The outer pad of a leg socket's brim is soft: 4 mm of foam on the limb's side under a 2 mm fabric skin. A strap round it pulls with up to 200 N and would cut into the thigh. Design an insert between foam and skin that spreads the pull.

Heights are from the socket's base; angles go round its axis from the front, toward the outer side. The skin's inner face has a radius of 91 mm. Where the rear strut passes, from 112° to 144° and up to 336 high, the foam is left out. The pad reaches from the front to 165°; between 20° and 150° it covers at least 245 to 395 in height. The strap is 50 wide over most of its run, with its middle at 317. Forward of 62° it broadens, and at 27° it covers 286 to 377. A spacer 8 mm across passes through at 52°, 265 high.

The insert must bend with the pad when the struts behind it are moved by 12 mm, and no edge may be felt. It is worn against a sweaty limb and washed. 300 a year.

At a radius of 91 mm, 200 N in a 50 mm strap presses with 200 / (0.091 x 0.05) = 44 kPa. Spread over 134 mm of height that falls to 200 / (0.091 x 0.134) = 16 kPa. So the sheet runs from 250 to 384 high, and its middle lies at 317, under that of the strap where this is 50 wide.

A sheet that ends at 355 also passes both edges of the 50 mm strap, but its top edge is too low. It is 105 mm high and presses with 21 kPa on average. The strap's middle lies 14.5 mm above such a sheet's, so the top edge still presses with 21 x (1 + 6 x 14.5 / 105) = 38 kPa, and from 20° to 49° the broad part of the strap reaches up to 22 mm past that edge and pushes it toward the thigh. At 384 the edge lies 7 mm above the strap's highest point, and at least 11 mm below the pad's.

It goes from 20° to 150° round the side, 130° in all, and stops short of the pad's edges so that it stays buried. The corners have a 12 mm radius, for the same reason.

PET sheet of 1 mm is stiff enough to bridge the foam, yet curls to this radius with a strain of only 0.5 / 90.5 = 0.6%. It can therefore be cut flat and wrapped, and it follows the struts when they are set. It doesn't mind water or sweat. An aluminium sheet would keep every bend it was given.

One hole, 8.5 mm, lets the spacer through. The sheet is glued to the foam, which gives way by its thickness.

The part in CadQuery (millimetres):

```python
"""Hip stiffener. The front is -y; angles toward the outer side, -x, are negative here."""

import cadquery as cq

STRUT_BEARINGS = {"front inner": 52, "front outer": -52, "rear outer": -128, "seat": 128}
WING_R, WING_T, LINING_T, SKIN_T = 80.5, 4.5, 4, 2  # wing and hip pad are each a foam lining under a fabric skin
HIP_R = WING_R + WING_T + SKIN_T
HIP_FACE = HIP_R + LINING_T + SKIN_T
BRIM_SCREW_H = 265
BRIM_BUSH_D = 8
HIP_STIFFENER, STIFFENER_T = (-150, -20, 250, 384), 1  # bearing from and to, lower and upper edge


def sector(r0, r1, z0, z1, a0, a1):
    return (
        cq.Workplane("XZ")
        .polyline([(r0, z0), (r1, z0), (r1, z1), (r0, z1)])
        .close()
        .revolve(a1 - a0, (0, 0, 0), (0, 1, 0))
        .rotate((0, 0, 0), (0, 0, 1), a0)
    )


def bush_hole(middle, strut="front outer"):
    """A round hole of the flat, which spreads as the layer is rolled."""
    r0, r1 = WING_R, HIP_FACE + 2
    radius = BRIM_BUSH_D / 2 + 0.25
    return (
        cq.Workplane("YZ", origin=(r0, 0, BRIM_SCREW_H))
        .ellipse(radius * r0 / middle, radius)
        .workplane(offset=r1 - r0)
        .ellipse(radius * r1 / middle, radius)
        .loft()
        .rotate((0, 0, 0), (0, 0, 1), STRUT_BEARINGS[strut] - 90)
    )


STIFFENER_R = HIP_R + LINING_T - STIFFENER_T

start, end, low, high = HIP_STIFFENER
result = (
    sector(STIFFENER_R, STIFFENER_R + STIFFENER_T, low, high, start - 90, end - 90)
    .edges()
    .filter(lambda e: e.Length() < STIFFENER_T + 0.1)
    .fillet(12)
    .cut(bush_hole(STIFFENER_R + STIFFENER_T / 2))
)
```
